A wheel hub for a 690 kg loaded carrier needs the piece that joins shaft and wheel. Distances run outward from the wheel bearing's inner ring, which the piece clamps. The shaft has a 30 mm seat up to about 6 mm and an involute spline, module 1 with 26 teeth, from 18 to 36 mm; an M22 hub nut with a 45 mm flange presses at 39 mm with 55 kN. A lip seal for 45 mm runs between 4 and 11 mm, and the fixed housing, 86 mm across, ends at 11 mm. The steel wheel sits at 33 mm, with a 60 mm centre bore and four M12 studs on a 101.6 mm circle, whose nuts seat in it with 60 degree cones. The studs have 5 mm heads behind and a 10 mm knurl. Torque peaks at 261 N m and the wheel's load at 3.4 kN. Output is 120 a year, for muddy ground.

Everything here is round except the spline, so the piece is turned from a billet and then broached. C45 is strong enough for the teeth and holds pressed studs well.

A 45 mm sleeve reaches back to the bearing, serves as the seal's running surface and passes the nut's clamping force straight to the inner ring. The nut bears on about 850 mm² of the outer face, so 55 kN gives 65 MPa.

The disc is 130 mm across, which leaves 8 mm outside the stud holes. At 12 mm thick it holds the whole 10 mm knurl in 12.5 mm reamed holes. Its back lies 10 mm from the housing, so the stud heads pass with 5 mm to spare. A 59.5 mm pilot, 6 mm high, holds the wheel within 0.25 mm of centre until the nuts' cones centre it.

On the spline, 261 N m at a radius of 13.5 mm is 19 kN. Shared by 26 teeth, 18 mm long and in contact over 1.75 mm, that makes about 24 MPa.

CAD program (CadQuery, mm):

```python
"""Wheel flange. z runs outward along the wheel's axis; the face of the bearing's inner ring, from which the brief measures, is at z = 95."""

import math
import cadquery as cq

wheel_bearing, wheel_bearing_z = (30, 60, 37), 58
clip_z = wheel_bearing_z + wheel_bearing[2]
lip_seal = (45, 60, 7)
flange_d, flange_span = 130, (116, 128)
pilot_d, pilot_end = 59.5, 134
stud_circle = 101.6  # 4 x 4 inch trailer wheel
stud_seat = 12.5
spline_module, spline_teeth, spline_angle, spline_shift = 1, 26, 20, 0.5  # involute spline between shaft and flange
spline_start = 113


def turned(points):
    """A round piece about Z, from the (diameter, z) points of half its section."""
    return cq.Workplane("XZ").polyline([(d / 2, z) for d, z in points]).close().revolve(360, (0, 0, 0), (0, 1, 0))


def level(z):
    return cq.Workplane("XY", origin=(0, 0, z))


def polar(diameter, angle):
    a = math.radians(angle)
    return (diameter / 2 * math.cos(a), diameter / 2 * math.sin(a))


spline_d = spline_module * (spline_teeth + 2 * spline_shift)
flange_spline = (spline_d - 1.5 * spline_module, spline_d + 2.3 * spline_module)


def spline_outline(diameters, plane):
    """Involute teeth between two diameters; the first lies on the x axis."""
    (root, tip), pitch_d, angle = diameters, spline_module * spline_teeth, math.radians(spline_angle)
    base, thickness = pitch_d * math.cos(angle), spline_module * (math.pi / 2 + 2 * spline_shift * math.tan(angle))
    involute = lambda d: math.tan(math.acos(base / d)) - math.acos(base / d)
    half = lambda d: math.degrees(thickness / pitch_d + involute(pitch_d) - involute(d))
    flank = lambda turn, side: [polar(d, turn + side * half(d)) for d in (root, (root + tip) / 2, tip)]
    step = 360 / spline_teeth
    teeth = plane.moveTo(*flank(0, -1)[0])
    for turn in (k * step for k in range(spline_teeth)):
        rising, falling, following = flank(turn, -1), flank(turn, 1), flank(turn + step, -1)
        teeth = (
            teeth.threePointArc(rising[1], rising[2])
            .threePointArc(polar(tip, turn), falling[2])
            .threePointArc(falling[1], falling[0])
            .threePointArc(polar(root, turn + step / 2), following[0])
        )
    return teeth.close()


bore, minor = wheel_bearing[0], flange_spline[0]
flange = turned([
    (bore + 1, clip_z),
    (lip_seal[0] - 4, clip_z), (lip_seal[0], clip_z + 2),
    (lip_seal[0], flange_span[0]),
    (flange_d - 2, flange_span[0]), (flange_d, flange_span[0] + 1),
    (flange_d, flange_span[1] - 1), (flange_d - 2, flange_span[1]),
    (pilot_d, flange_span[1]),
    (pilot_d, pilot_end - 1), (pilot_d - 2, pilot_end),
    (minor + 1, pilot_end), (minor, pilot_end - 0.5),
    (minor, spline_start),
    (bore, spline_start - 2),
    (bore, clip_z + 0.5),
])

spline = spline_outline(flange_spline, level(clip_z)).extrude(pilot_end - clip_z)
studs = level(clip_z).polarArray(stud_circle / 2, 45, 360, 4).circle(stud_seat / 2).extrude(pilot_end - clip_z)

result = flange.cut(spline).cut(studs)
```
